Each end of a wheelbarrow's fixed axle, a zinc-plated 25 mm steel tube, hangs under a 28 mm frame tube that rises rearward at 27.5 degrees and whose underside passes 14.7 mm from the axle's centre. The clip has to hold it there without letting it turn or slide, pass 600 N up into the frame, and let the owner take the wheel off with one spanner. An M6 bolt comes down square through the frame tube, 25 mm ahead of the axle along the tube and 111.8 mm from the wheel's middle; a pin through the axle ends 92.5 mm from the middle, and the axle itself ends at 132 mm. We make 200,000 a year, and our multi-slide wraps strip up to 2 mm thick.

One bolt must both fix the clip and grip the axle, so the clip is an open eye with two tails that the bolt draws together. It is 2 mm S355 strip, the most the multi-slide takes, pierced and blanked flat and then wrapped.

The eye is wrapped to an inside diameter of 25.4 mm, to slip over the axle after powder coat. The tails stand 1.5 mm apart. Closing half of that takes up the slack round the coated eye, and the other half squeezes the tube. The upper tail bears on the frame tube right over the eye, so most of the wheel load passes as compression. The share along the sloping tube, 600 N x sin 27.5° = 277 N, is left to the bolt.

The strip is 36 mm wide. That gives a long grip and leaves 1.3 mm to the pin, which stops the axle from walking out. The tails reach 36 mm from the eye's centre, 11 mm past the bolt.

The model, in OpenSCAD:

```openscad
/*
Axle clip. An eye round the axle, at the origin; the bolt draws its two tails together.

x runs rearward up the frame tube's slope and z stands square on it; y = 0 is in line with the bolt, 111.8 mm from the wheel's middle.
*/

$fn = 96;

AXLE_D = 25;
CLIP_T = 2;
CLIP_L = 36;
CLIP_BOLT = 25;
CLIP_W = 36;
CLIP_EYE = 25.4;
CLIP_GAP = 1.5;  // half of the gap takes up the eye's slack, the rest squeezes the axle
CLIP_BEND_R = 3;
CORNER_R = 3;
BOLT_HOLE = 6.6;

r = (CLIP_EYE + CLIP_T) / 2;
bend_r = CLIP_BEND_R + CLIP_T / 2;
low = r - CLIP_T - CLIP_GAP;
eps = 0.1;

function arc(centre, radius, from, to) =
    let (n = round($fn * abs(to - from) / 360))
    [for (i = [0 : n])
        let (a = from + (to - from) * i / n)
        centre + radius * [cos(a), sin(a)]];

function reverse(points) = [for (i = [len(points) - 1 : -1 : 0]) points[i]];

// The strip's middle line, moved outward from the eye by d
function path(d) = concat(
    [[-CLIP_L, r + d]],
    arc([0, 0], r + d, 90, -180),
    arc([-r - bend_r, low - bend_r], bend_r - d, 0, 90),
    [[-CLIP_L, low - d]]
);

// Seen from above, with the tails' corners rounded
module outline() {
    hull() {
        for (side = [-1, 1])
            translate([-CLIP_L + CORNER_R, side * (CLIP_W / 2 - CORNER_R)])
                circle(r = CORNER_R);
        translate([0, -CLIP_W / 2])
            square([r + CLIP_T, CLIP_W]);
    }
}

module clip() {
    intersection() {
        rotate([90, 0, 0])
            linear_extrude(height = CLIP_W + 2 * eps, center = true)
                polygon(concat(path(CLIP_T / 2), reverse(path(-CLIP_T / 2))));
        linear_extrude(height = 2 * (r + CLIP_T), center = true)
            outline();
    }
}

module bolt_hole() {
    translate([-CLIP_BOLT, 0, 0])
        cylinder(d = BOLT_HOLE, h = AXLE_D);
}

difference() {
    clip();
    bolt_hole();
}
```
